A fan module plugs itself in blind as it slides into a server; this is the insulating body of its plug. x runs back from the nose, y across, z toward the closed end of its pocket, from the plug's centre line. To someone facing the nose with z up, +y is to the right.

- Header: 2 posts across y, 3 along z, 2.54 mm grid, 0.64 mm square; shroud opening 6.2 x 8.2 mm. Posts may arrive 0.5 mm off.
- Four contacts in the outer rows, 1.6 mm wide and high, 13.2 mm long, pushed in from behind. Their spring leaves are only 1 mm high up to 3 mm behind the contact's own nose, and rise to the full height at 5.9 mm. Each has a lance that drops 0.3 mm from its floor, 1.5 mm behind its nose. The floors lie 3.14 mm from the centre. Ground (+y, −z) leads, +12 V (−y, −z) lies 0.3 mm deeper, the two signals (+z) 0.6 mm.
- Pocket: 17.6 mm wide, between walls at x 10.7 and 12.8, entered toward +z. The nearer wall is 1.2 mm thick and has a window at each end, with its sill at z −1.3. A 6.5 mm slot passes the body. These are sizes at the pocket's mouth, at z −5.3; the walls draw in by 0.6° toward the closed end.
- The plug must float 0.25 mm in y and z but stay square.
- 0.95 A, 45 °C, UL 94 V-0; 200,000 a year.

Snap arms and thin cell walls suit nylon: PA6 V0, injection moulded, with core pins from the rear for the cells.

The body is 5.7 x 7.7 mm, and its nose is bevelled by 0.25 mm to find the shroud. Each post has a funnel from 1.7 to 0.8 mm, which gathers (1.7 − 0.64) / 2 = 0.53 mm, against the 0.5 mm needed. Lance windows that run out through the nose would need no side cores, but would cut off the outer rows' funnels at 3.14 mm from the centre. A post that arrives too far out in z would be gathered by only 3.14 − 2.54 − 0.32 = 0.28 mm, 0.22 mm short. So each window starts 0.2 mm behind its cell's front end, 1.0 to 1.6 mm behind the nose. Two side cores form the windows, one from above and one from below, and close on the flats of the cells' core pins. The wall outside these funnels thins to 0.1 mm at the nose's edge; the first mouldings must show that it fills. The middle row has no contacts, but it needs holes for the header's posts.

The cells end at three depths behind the 0.8 mm nose wall, and this alone sets the order of connection. Their roofs keep the contacts down on their floors, where a 1 mm wide window catches each lance.

Two wings stand in the pocket. Their backs follow its wall with 0.08 mm of play, which keeps the plug square as it mates. Each wing ends in an arm 0.9 mm thick with a 0.9 mm barb for the window. The arm bends 0.7 mm over 6.7 mm going in: 1.5 × 0.9 × 0.7 / 6.7² = 2.1 % strain, which nylon takes.

The part in FreeCAD (millimetres):

```python
"""Plug housing. Built about its centre line, with y and z as in the brief; x runs toward the nose, which lies at x = 44.5,
so the brief's x is 44.5 minus this one. PLUG_Z, POCKET_Z, SILL_Z and WING_TOP count from 22.3 below the centre line."""

from math import radians, tan
import FreeCAD as App
import Part
from FreeCAD import Vector

DRAFT = 0.6
LEAN = tan(radians(DRAFT))
PLUG_Z = 22.3
PLUG_FROM = 29.5
PLUG_TO = 44.5
PLUG_W = 5.7
FLOAT = 0.3
PLUG_H = 7.7
PITCH, NOSE_LEAD, NOSE_BEVEL = 2.54, 0.8, 0.25
ENTRY, THROAT, FUNNEL_L = 1.7, 0.8, 0.6  # a funnel gathers 0.53 each way: the plug's float, and 0.22 of tilt
POCKET_FROM = 30.5
POCKET_W = 20
POCKET_Z = 17
POCKET_WALL = 1.2
SILL_Z = 21
WING_X, WING_PLAY, WING_W, WING_TOP, ARM_T, ARM_W, ARM_BARB = 33.6, 0.08, 11.2, 29.4, 0.9, 1.6, 0.9
LOCK_FROM, LOCK_L, LOCK_W = 0.2, 1.5, 1  # each window starts behind its cell's front end, and leaves the funnel whole
CELL_FLOOR, CELL_W, CELL_PLAY, NOSE_WALL = PITCH + 0.6, 1.75, 0.1, 0.8
CELLS = [(-1, 1, 0.6), (1, 1, 0.6), (-1, -1, 0.3), (1, -1, 0)]
BOX_H = 1.6
LEAF_KNEE = 3
LEAF_ROOT = 5.9
LEAF_TOP = 1


def prism(points, direction):
    """A closed outline through the points, extruded along the direction."""
    return Part.Face(Part.makePolygon(points + points[:1])).extrude(direction)


def ruled(sections):
    """A solid with straight sides through rectangles across x, each given by its centre, width and height."""
    # the outline seen from above, crossed with the outline seen from the side
    plan = [Vector(x, y - width / 2, -PLUG_H) for (x, y, z), width, height in sections]
    plan += [Vector(x, y + width / 2, -PLUG_H) for (x, y, z), width, height in reversed(sections)]
    side = [Vector(x, -PLUG_H, z - height / 2) for (x, y, z), width, height in sections]
    side += [Vector(x, -PLUG_H, z + height / 2) for (x, y, z), width, height in reversed(sections)]
    return prism(plan, Vector(0, 0, 2 * PLUG_H)).common(prism(side, Vector(0, 2 * PLUG_H, 0)))


def cells():
    """Four cells for contacts, whose roofs hold the leaves down, and two holes for the header's spare posts; all open to the rear."""
    low, high = LEAF_TOP + CELL_PLAY, BOX_H + CELL_PLAY / 2
    solids = []
    for column, row, setback in CELLS:
        front = PLUG_TO - NOSE_WALL - setback
        solids.append(ruled([
            ((front - depth, column * PITCH / 2, row * (CELL_FLOOR - roof / 2)),
             CELL_W + 2 * LEAN * depth, roof + 2 * LEAN * depth)
            for depth, roof in ((0, low), (LEAF_KNEE, low), (LEAF_ROOT, high), (front - PLUG_FROM, high))
        ]))
    front = PLUG_TO - NOSE_WALL
    for column in (-1, 1):
        solids.append(ruled([
            ((front - depth, column * PITCH / 2, 0), CELL_W + 2 * LEAN * depth, low + 2 * LEAN * depth)
            for depth in (0, front - PLUG_FROM)
        ]))
    return solids


face, reach = WING_X, POCKET_W / 2 - POCKET_WALL - FLOAT - 0.1
top, bottom, tip = WING_TOP - PLUG_Z, -PLUG_H / 2, SILL_Z + FLOAT - PLUG_Z
funnel = ruled([
    ((PLUG_TO - depth, 0, 0), size, size)
    for depth, size in ((0, ENTRY), (FUNNEL_L, THROAT), (2 * NOSE_WALL, THROAT))
])

# the wing's back lies flat on the pocket's drafted wall, and holds the plug square as it mates
back = [(POCKET_FROM + POCKET_WALL + WING_PLAY + LEAN * (PLUG_Z + z - POCKET_Z), z) for z in (top, bottom)]
wing = prism([Vector(x, 0, z) for x, z in [(face, bottom), (face, top), *back]], Vector(0, reach, 0))
wing = wing.cut(Part.makeBox(face, reach - WING_W / 2, top - 1.2 - bottom, Vector(0, WING_W / 2, bottom)))

# spring arm with its barb
arm = prism(
    [Vector(x, reach, z) for x, z in (
        (face - ARM_T, top), (face - ARM_T, tip), (face + ARM_BARB, tip), (face + ARM_BARB, tip + 0.4),
        (face, tip + 2.2), (face, top),
    )],
    Vector(0, -ARM_W, 0),
)

nose = PLUG_TO - NOSE_LEAD
plug = ruled([
    ((x, 0, 0), PLUG_W - 2 * inset, PLUG_H - 2 * inset)
    for x, inset in (
        (PLUG_FROM, LEAN * (face - PLUG_FROM)),
        (face, 0),
        (nose, LEAN * (nose - face)),
        (PLUG_TO, LEAN * (nose - face) + NOSE_BEVEL),  # leads into the header's shroud
    )
])

funnels = [
    funnel.translated(Vector(0, column * PITCH / 2, row * PITCH)) for column in (-1, 1) for row in (-1, 0, 1)
]
half = wing.fuse(arm)
part = half.fuse(half.mirror(Vector(0, 0, 0), Vector(0, 1, 0))).removeSplitter().fuse(plug)
for hollow in cells() + funnels:
    part = part.cut(hollow)

for column, row, setback in CELLS:  # windows for the contacts' lances, formed by side cores from above and below
    part = part.cut(Part.makeBox(LOCK_L, LOCK_W, 1, Vector(
        PLUG_TO - NOSE_WALL - setback - LOCK_FROM - LOCK_L,
        column * PITCH / 2 - LOCK_W / 2,
        row * (CELL_FLOOR + 0.5) - 0.5,
    )))

result = part.removeSplitter()
Part.show(result)
```
